A guide rail has to lie straight on a welded bridge girder. The girder is a steel tube that is only straight within 2.5 mm after stress relief. Design what goes between them.

- The rail is 34 mm wide and 2,640 mm long, with 33 M8 screws at 80 mm, the first 40 mm from its end.
- The tube's top has 120 mm of flat, with the rail along its middle.
- A neighbouring bar starts 39 mm from the rail's centre line on one side.
- In a hard stop, one guide block, 106 mm long, can pull the rail up with 12 kN.
- The rail's face is machined once everything is welded.
- We need 80 a year, for indoor use.

Milling the tube itself would thin its wall by a different amount along its length. A welded-on bar gives the cutter material to remove instead. I start from 15.9 mm flat bar and finish at 12.3 mm, so there is 3.6 mm of stock against 2.5 mm of error.

What remains still gives M8 up to one and a half diameters of thread. The 33 holes go right through and are tapped after milling, so they follow the finished line.

The width is 50.8 mm, a stock size. It leaves 8 mm beside the rail on each side and stays 13.5 mm clear of the neighbouring bar. S235 welds to the girder without trouble. The finished bar is oiled, not painted, because paint would spoil the seat.

The model, in OpenSCAD:

```openscad
// Y rail seat.

$fn = 96;

INCH = 25.4;
THIN = 0.5 * INCH;
GRIND = 0.4;
GROUND = THIN - GRIND;
SEAT_W = 2 * INCH;
SEAT_T = GROUND;
eps = 0.01;

function row(count, pitch, middle = 0) =
    [for (k = [0 : count - 1]) middle + (k - (count - 1) / 2) * pitch];

function grid(xs, ys) = [for (x = xs, y = ys) [x, y]];

Y_RAIL_HOLES = row(33, 80);
Y_RAIL_L = 2640;

module drilled(points, d, depth) {
    for (p = points)
        translate([p[0], p[1], -eps])
            cylinder(d = d, h = depth + 2 * eps);
}

module seat(length, screws) {
    difference() {
        translate([-length / 2, -SEAT_W / 2, 0])
            cube([length, SEAT_W, SEAT_T]);
        drilled(screws, 8, SEAT_T);
    }
}

seat(Y_RAIL_L, grid(Y_RAIL_HOLES, [0]));
```
